This part closes the underside of a plug-in flash drive, supports its circuit board and draws 5.4 W from the chips below it. Sizes in mm from the card-edge tip (y), centreline (x) and underside (z).

- Cover: walls 31.75 apart, y 7.5 to 112.5, ceiling z 7.1; rear ledges at z 6.07 outside x ±11.4. Its tapped M2 lugs end at z 4.5, x ±13.3, y 45.5; M2 x 6 screws, heads 3 x 0.6.
- Board: underside z 4.5, 31.3 wide, y 8.95 to 111.05. M2 screws at x ±13.5, y 11.1 and 108.9 end at z 0.7.
- An 18.2 wide tongue leaves forwards at x -4.4.
- Chip faces: z 3.2, 25.2 x 37.2 at y 68.5; z 3.3, 7.5 x 11 at y 42.7. Their 1.5 pads need 15 to 30% squeeze.
- Lamps shine rearwards at x ±4, z 4.2.
- Label 21 x 76 x 0.1 underneath.
- 200,000 a year.

Bosses, a raised floor and end walls in one thin tray suit die casting, and 200,000 a year pays for the die. The alloy is A380, with a conductive conversion coat.

The tray is 31.35 wide, 0.2 clear of the cover on each side. Its floor is 1.3 thick, and the walls lean 1° outside and 3° inside to leave the die. Side walls and corner bosses stop at z 4.5 to carry the board; the corner bosses are tapped through and give the screws 3.8 of thread. Two more bosses meet the cover's lugs, with side-open slots below that sink the screw heads 0.9.

A plinth rises to z 2.07 under the chips, so the pads close to 1.13 and 1.23, a squeeze of 25 and 18%. Straight from the floor the gaps would be 1.9 and 2.0, too wide for these pads to touch.

The front wall has a 19.6 wide notch for the tongue, the rear wall two 1.6 lamp windows. A 0.2 recess keeps the label below the surface.

CAD program (FreeCAD, mm):

```python
"""Base."""

import FreeCAD as App
import Part
from FreeCAD import Vector
from math import radians, tan

LENGTH = 118.75
WIDTH = 33.75
BODY_H = 9.5
FRONT, REAR = 7.5, 112.5
ROOF = 2.4
SIDE_WALL = 1
CORNER_R = 0.5
CEILING = BODY_H - ROOF
INSIDE_W = WIDTH - 2 * SIDE_WALL
LEDGE_X = 11.4
POCKET_TOP = 8.5
LUG_Y, LUG_L = 45.5, 5  # two lugs reach past the board and hold the base's middle against the pads
WAIST_L = LUG_L + 1
SCREW_X, SCREW_YS = 13.5, (11.1, 108.9)
SCREWS = [(side * SCREW_X, y) for y in SCREW_YS for side in (-1, 1)]
SCREW_D = 2
CLEAR_D = 2.2
BASE_SCREW_X = 13.3
BASE_SEAT = 1.5
BASE_SCREWS = [(-BASE_SCREW_X, LUG_Y), (BASE_SCREW_X, LUG_Y)]
BOARD_Z, BOARD_T = 4.5, 1.57
BOARD_TOP = BOARD_Z + BOARD_T
BOARD_END = 111.05
TONGUE_X = -4.4
FLASH_Y = 68.5
DRAM_Y = 42.7
FLASH_PAD = (24, 36, 1.5)
DRAM_PAD = (7, 10, 1.5)
PAD_R = 1
BASE_PLAY, HEADROOM = 0.2, 0.3
BASE_W, BASE_H = INSIDE_W - 2 * BASE_PLAY, CEILING - HEADROOM
NOTCH_W, NOTCH_Z = 19.6, 3.5
FLOOR, BASE_WALL, BOSS_R, BASE_R, FLOOR_R = 1.3, 1.35, 2, 0.8, 0.5
MID_BOSS_X, HEAD_SLOT_W = 10.6, 3.6
DRAFT_OUT, DRAFT_IN = 1, 3  # the walls lean for the die
END_WALL = BASE_WALL - (BOARD_Z - FLOOR) * tan(radians(DRAFT_IN))
PLINTH_TOP = BOARD_Z - (POCKET_TOP - BOARD_TOP)  # the same room under the board as over it
LAMP_XS, LAMP_Z, LAMP_D = (-4, 4), 4.2, 1.6  # windows in line with the two status lamps
LABEL, LABEL_R, LABEL_RECESS = (21, 76, 0.1), 2, 0.2
MIDDLE = (FRONT + REAR) / 2
UP = Vector(0, 0, 1)


def drafted(right, radius, z, height, taper):
    """A symmetric outline raised from height z, with leaning walls and round corners.

    The outline is given by the square corners of its right side, from front to rear.
    """
    corners = [Vector(x, y, z) for x, y in right]
    corners += [Vector(-x, y, z) for x, y in reversed(right)]
    lean = height * tan(radians(taper))
    bends = []
    for i, corner in enumerate(corners):
        back = (corners[i - 1] - corner).normalize()
        ahead = (corners[(i + 1) % len(corners)] - corner).normalize()
        turn = 1 if back.cross(ahead).z < 0 else -1  # -1 at inward corners
        centre = corner + (back + ahead) * radius
        top_centre = centre + UP * height
        top_radius = radius - turn * lean
        start, top_start = centre - ahead * radius, top_centre - ahead * top_radius
        end, top_end = centre - back * radius, top_centre - back * top_radius
        bend = Part.LineSegment(start, top_start).toShape().revolve(centre, UP * turn, 90)
        bends.append((bend, start, top_start, end, top_end))

    # each round corner is followed by the flat wall that leads to the next
    walls = []
    for (bend, _, _, a, top_a), (_, b, top_b, _, _) in zip(bends, bends[1:] + bends[:1]):
        walls += [bend, Part.Face(Part.makePolygon([a, b, top_b, top_a, a]))]

    caps = []
    for level in (z, z + height):
        rim = [e for wall in walls for e in wall.Edges if abs(e.CenterOfMass.z - level) < 1e-6]
        caps.append(Part.Face(Part.Wire(rim)))
    return Part.makeSolid(Part.Shell(walls + caps))


def leaning_x(x0, x1, y0, y1, z, height, taper):
    """A block raised from height z, with leaning walls to the left and right."""
    lean = height * tan(radians(taper))
    profile = Part.makePolygon([
        Vector(x0, y0, z),
        Vector(x1, y0, z),
        Vector(x1 - lean, y0, z + height),
        Vector(x0 + lean, y0, z + height),
        Vector(x0, y0, z),
    ])
    return Part.Face(profile).extrude(Vector(0, y1 - y0, 0))


def leaning_y(x0, x1, y0, y1, z, height, taper):
    """A block raised from height z, with leaning walls at the front and rear."""
    lean = height * tan(radians(taper))
    profile = Part.makePolygon([
        Vector(x0, y0, z),
        Vector(x0, y1, z),
        Vector(x0, y1 - lean, z + height),
        Vector(x0, y0 + lean, z + height),
        Vector(x0, y0, z),
    ])
    return Part.Face(profile).extrude(Vector(x1 - x0, 0, 0))


def head_slots():
    """Room for the heads of the base screws, open to the sides."""
    radius = HEAD_SLOT_W / 2
    top_radius = radius - BASE_SEAT * tan(radians(DRAFT_IN))
    slots = []
    for x, y in BASE_SCREWS:
        side = 1 if x > 0 else -1
        centre = Vector(x, y, 0)
        inner_end = Part.makeCone(radius, top_radius, BASE_SEAT, centre, UP, 180)
        inner_end = inner_end.rotated(centre, UP, side * 90)
        x0, x1 = sorted((x, side * WIDTH))
        slots.append(inner_end.fuse(leaning_y(x0, x1, y - radius, y + radius, 0, BASE_SEAT, DRAFT_IN)))
    return slots


def base_casting():
    """The base as it leaves the die."""
    outline = [(BASE_W / 2, FRONT), (BASE_W / 2, REAR)]
    base = drafted(outline, CORNER_R, 0, BASE_H, DRAFT_OUT)

    # the tray, with a boss in each corner and one under each lug
    side_x, boss_x = BASE_W / 2 - BASE_WALL, SCREW_X - BOSS_R
    tray = [
        (boss_x, FRONT + BASE_WALL),
        (boss_x, SCREW_YS[0] + BOSS_R),
        (side_x, SCREW_YS[0] + BOSS_R),
        (side_x, LUG_Y - WAIST_L / 2),
        (MID_BOSS_X, LUG_Y - WAIST_L / 2),
        (MID_BOSS_X, LUG_Y + WAIST_L / 2),
        (side_x, LUG_Y + WAIST_L / 2),
        (side_x, SCREW_YS[1] - BOSS_R),
        (boss_x, SCREW_YS[1] - BOSS_R),
        (boss_x, REAR - BASE_WALL),
    ]
    base = base.cut(drafted(tray, BASE_R, FLOOR, BASE_H, -DRAFT_IN))
    base = base.makeFillet(FLOOR_R, [e for e in base.Edges if abs(e.CenterOfMass.z - FLOOR) < 0.01])

    # the board lies on the side walls and bosses, between the end walls
    base = base.cut(leaning_y(-WIDTH, WIDTH, FRONT + END_WALL, REAR - END_WALL, BOARD_Z, BASE_H, -DRAFT_IN))

    # the tongue's notch runs on through the tray's corner, so the base stays clear of the 12 V copper
    left, right = TONGUE_X - NOTCH_W / 2, TONGUE_X + NOTCH_W / 2
    notch_end = FRONT + END_WALL
    corner = Vector(left, notch_end, NOTCH_Z)
    round_corner = Part.makeCone(0, BASE_H * tan(radians(DRAFT_OUT)), BASE_H, corner, UP, 90)
    notch = leaning_x(left, right, 0, notch_end, NOTCH_Z, BASE_H, -DRAFT_OUT).multiFuse([
        leaning_y(left, right, 0, notch_end, NOTCH_Z, BASE_H, -DRAFT_OUT),
        round_corner.rotated(corner, UP, 90),
        leaning_x(-boss_x, right, 0, FRONT + BASE_WALL + BASE_R, NOTCH_Z, BASE_H, -DRAFT_OUT),
    ])
    base = base.cut(notch)

    # the rear wall steps down under the cover's ledges
    for side in (-1, 1):
        x0, x1 = sorted((side * (LEDGE_X - 2 * BASE_PLAY), side * WIDTH))
        base = base.cut(leaning_x(x0, x1, BOARD_END, LENGTH, BOARD_TOP - HEADROOM, BASE_H, -DRAFT_IN))

    # plinth for the lower pads
    flash_x, flash_l = (FLASH_PAD[0] + 1) / 2, FLASH_PAD[1] + 1
    dram_x = DRAM_PAD[0] / 2 + 0.5
    plinth = [
        (dram_x, DRAM_Y - DRAM_PAD[1] / 2 - 0.5),
        (dram_x, FLASH_Y - flash_l / 2),
        (flash_x, FLASH_Y - flash_l / 2),
        (flash_x, FLASH_Y + flash_l / 2),
    ]
    base = base.fuse(drafted(plinth, PAD_R + 0.5, FLOOR, PLINTH_TOP - FLOOR, 3 * DRAFT_IN))

    label_x, label_l = (LABEL[0] + 1) / 2, LABEL[1] + 1
    label = [(label_x, MIDDLE - label_l / 2), (label_x, MIDDLE + label_l / 2)]
    base = base.cut(drafted(label, LABEL_R + 0.5, 0, LABEL_RECESS, 3 * DRAFT_IN))
    for slot in head_slots():
        base = base.cut(slot)
    return base


screw_holes = [Part.makeCylinder(SCREW_D / 2, BODY_H, Vector(x, y, 0)) for x, y in SCREWS]
base_screw_holes = [Part.makeCylinder(CLEAR_D / 2, BODY_H, Vector(x, y, 0)) for x, y in BASE_SCREWS]
lamp_windows = [
    Part.makeCylinder(LAMP_D / 2, 2 * BASE_WALL, Vector(x, REAR, LAMP_Z), Vector(0, -1, 0))
    for x in LAMP_XS
]

result = base_casting()
for hole in screw_holes + base_screw_holes + lamp_windows:
    result = result.cut(hole)
result = result.removeSplitter()
Part.show(result)
```
